- Keeps a door's torsion spring in place along its hinge rod.
- Datum: inner face of the door's left lug, measured along the rod, which is 3 mm thick.
- The spring's coil should sit from 135 to 146 mm. It is 5.1 mm inside and 6.9 mm outside.
- The right lug begins at 148 mm. The spring's hook enters a hole in it by 5 mm; if the coil moves 5 mm to the left, the hook drops out and the door no longer closes.
- The back of the door passes 4 mm from the rod's axis and turns round it by 86°.
- Only light end thrust from the spring acts on the part. It sits in a slot beside a 65 °C chamber.
- It must go on as the rod is pushed in from the side.
- 400 a year, one for each instrument.

What is missing on the rod is a stop that fills the empty length beside the coil. A plain tube does this without a groove, clip or screw. It is sawn from 6 mm aluminium tube with a 1.4 mm wall, and needs only deburring.

The length is 134 mm in a space of 135 mm. The 1 mm of play keeps the sleeve from clamping the spring or dragging on the door, and is well under the 5 mm at which the hook would come out.

The outside diameter of 6 mm lies between two limits. It must be larger than the coil's 5.1 mm bore, or the coil could slip over the sleeve. It must also stay within 4 mm of the axis to clear the door, and at a radius of 3 mm it leaves 1 mm.

The 3.2 mm bore slides over the 3 mm rod by hand and lets the sleeve turn freely.

The part in OpenSCAD (millimetres):

```openscad
// Spring sleeve.

$fn = 96;

DOOR_X = [-140, 22];
DOOR_LUG = 6;
COIL_WIRE = 0.9;
COIL_TURNS = 10;

COIL_X = DOOR_X[1] - DOOR_LUG - 3.5 - COIL_TURNS * (COIL_WIRE + 0.1);

length = COIL_X - DOOR_X[0] - DOOR_LUG - 2.5;

// Revolves the outline (radius, z) about z.
module turned(profile) {
    rotate_extrude()
        polygon(profile);
}

module sleeve() {
    turned([[1.6, 0], [3, 0], [3, length], [1.6, length]]);
}

sleeve();
```
